Last shaft of a hollow robot wrist: takes torque from a bevel gear to the tool flange. Datum: where the two gear axes cross, z along this shaft.

- Mating bevel: 32 teeth, module 3, 25° pressure angle, tooth tips from radius 41 to 49.2, axes at 120°, ratio 1:1.
- Bearing 110 × 135 × 12, z = 72 to 84, with a 0.5 mm shim on each side, picked at assembly.
- Tool flange: slides over Ø110, seats at z = 100, six M5 screws on Ø92; it clamps the bearing.
- A fixed hose guide, Ø73, ends at z = 34. Its outward lip seal runs in Ø78, z = 29 to 34.
- Housing bore: 105 up to z = 65, then 128.
- Clear bore: 70 mm.
- Peak torque 190 N m; a 15 kg tool, centre of mass at z = 276 and 50 off axis; 360°/s.
- Grease. 300 a year.

Gear, bearing seat and flange seat must share one axis, so I make them in one piece. A separate gear would need screws that the ring between bore and housing has little room for.

The bar is 42CrMo4: tough for the shaft, and hardened by induction where it matters. At the peak the teeth carry about 190 / 0.045 = 4.2 kN. They are milled on a 60° cone, half of the 120° between the axes.

Behind the teeth the body is Ø98.4, clear of the 105 bore. A Ø117 collar backs the first shim at z = 71.5, and changing that shim moves the gear into or out of mesh. The Ø110 journal runs on to z = 100, so it centres both bearing and tool flange.

Inside the gear, a ground Ø78 recess from z = 28.5 to 35 is the seal's track. A taper leads the lip in. If it ran from Ø80 at the mouth, z = 21.5, to Ø78 at z = 27, the 32 tooth gaps would cut through it as far as z = 25.7, where it is already down to Ø78.5, and their edges could nick the lip. So the bore stays Ø80 up to z = 26.5, past the gaps, which end there at z = 26.2, and only then tapers to Ø78 at z = 28.5. The seal, which starts at z = 29, keeps its whole track.

CAD program (CadQuery, mm):

```python
"""Flange spindle."""

import math
import cadquery as cq

WRIST_BEND = 60
NOSE_END = 84
BORE = 70
GUIDE_OD = 73
GUIDE_LEG = 34
FLANGE_BEARING = (110, 135, 12)
GUIDE_SEAL = (GUIDE_OD, 78, 5)
TEETH, INNER, OUTER = 32, 41, 49.2  # straight teeth, module 3, pitch cone 60 degrees; radii of the tips
BEVEL_CONE, BEVEL_PRESSURE, BEVEL_ADDENDUM, BEVEL_FLANK_FOOT = 90 - WRIST_BEND / 2, 25, 0.75, 0.7
BEVEL_BACKLASH = 0.01
SHIM = 0.5
CHAMFER = 0.5


def turned(*corners):
    """A solid of revolution about Z through corners (r, z)."""
    return cq.Workplane("XZ").polyline(corners).close().revolve(360, (0, 0, 0), (0, 1, 0))


def point_of(d, angle=140):
    return d / 2 / math.tan(math.radians(angle / 2))


def tap(m, depth, pitch):
    pilot, drilled = m - pitch, depth + 2 * pitch
    return turned((0, 0), (m / 2, 0), (m / 2, -depth), (pilot / 2, -depth), (pilot / 2, -drilled), (0, -drilled - point_of(pilot)))


def bevel_tip(r):
    """The corner (r, z) on the cone of a bevel's tips, whose apex is the origin."""
    cone = math.radians(BEVEL_CONE)
    return r, r / math.tan(cone + math.atan(2 * BEVEL_ADDENDUM * math.sin(cone) / TEETH))


def bevel_gap(distance):
    """Flanks and round root of the gap on the x axis, at a distance from the apex."""
    cone, angle = math.radians(BEVEL_CONE), math.radians(BEVEL_PRESSURE)
    module = 2 * distance * math.sin(cone) / TEETH
    curve = distance * math.tan(cone) * math.sin(angle)

    def wide(h):
        return module * math.pi / 4 + BEVEL_BACKLASH / 2 + curve * math.cos(angle) - math.sqrt(curve ** 2 - (h + curve * math.sin(angle)) ** 2)

    top, low = 1.1 * BEVEL_ADDENDUM * module, -BEVEL_FLANK_FOOT * module
    lean = math.asin(math.sin(angle) + low / curve)
    root = low - wide(low) * (1 - math.sin(lean)) / math.cos(lean)
    out, rise = cq.Vector(math.sin(cone), 0, math.cos(cone)), cq.Vector(math.cos(cone), 0, -math.sin(cone))
    return (
        cq.Workplane(cq.Plane(out * distance, rise, out))
        .moveTo(top, -wide(top))
        .threePointArc((0, -wide(0)), (low, -wide(low)))
        .tangentArcPoint((root, 0), relative=False)
        .tangentArcPoint((low, wide(low)), relative=False)
        .threePointArc((0, wide(0)), (top, wide(top)))
        .close()
        .val()
    )


def bevel_gaps():
    gap = cq.Solid.makeLoft([bevel_gap(distance) for distance in (INNER - 3, OUTER * 1.25)], True)
    return cq.Compound.makeCompound(
        [gap.rotate(cq.Vector(0, 0, 0), cq.Vector(0, 0, 1), 360 * (k + 0.5) / TEETH) for k in range(TEETH)]
    )


SPINDLE_END = NOSE_END + 16
BOLT_M, BOLT_PITCH, BOLT_LENGTH, BOLT_GRIP = 5, 0.8, 20, 12
BOLT_PCD, BOLT_COUNT = 92, 6

r, shoulder = FLANGE_BEARING[0] / 2, NOSE_END - FLANGE_BEARING[2] - SHIM
flange = 58.5
toe, track = bevel_tip(INNER), GUIDE_SEAL[1] / 2

# the tooth gaps cut the bore up to 26.2 from the apex; the lead-in starts behind them
spindle = turned(
    (BORE / 2, GUIDE_LEG + 1),
    (track, GUIDE_LEG + 1),
    (track, 28.5),
    (track + 1, 26.5),
    (track + 1, toe[1]),
    toe,
    bevel_tip(OUTER),
    (OUTER, shoulder - 5),
    (flange - CHAMFER, shoulder - 5),
    (flange, shoulder - 5 + CHAMFER),
    (flange, shoulder),
    (r, shoulder),
    (r, SPINDLE_END - CHAMFER),
    (r - CHAMFER, SPINDLE_END),
    (BORE / 2 + CHAMFER, SPINDLE_END),
    (BORE / 2, SPINDLE_END - CHAMFER),
)

deep = BOLT_LENGTH - BOLT_GRIP + math.ceil(1.5 * BOLT_PITCH)
tapped = tap(BOLT_M, deep, BOLT_PITCH).val()
holes = (
    cq.Workplane("XY", origin=(0, 0, SPINDLE_END))
    .polarArray(BOLT_PCD / 2, 180 / BOLT_COUNT, 360, BOLT_COUNT)
    .eachpoint(lambda loc: tapped.moved(loc), True)
)
spindle = spindle.cut(holes)

spindle = spindle.cut(bevel_gaps(), clean=False)

result = spindle
```
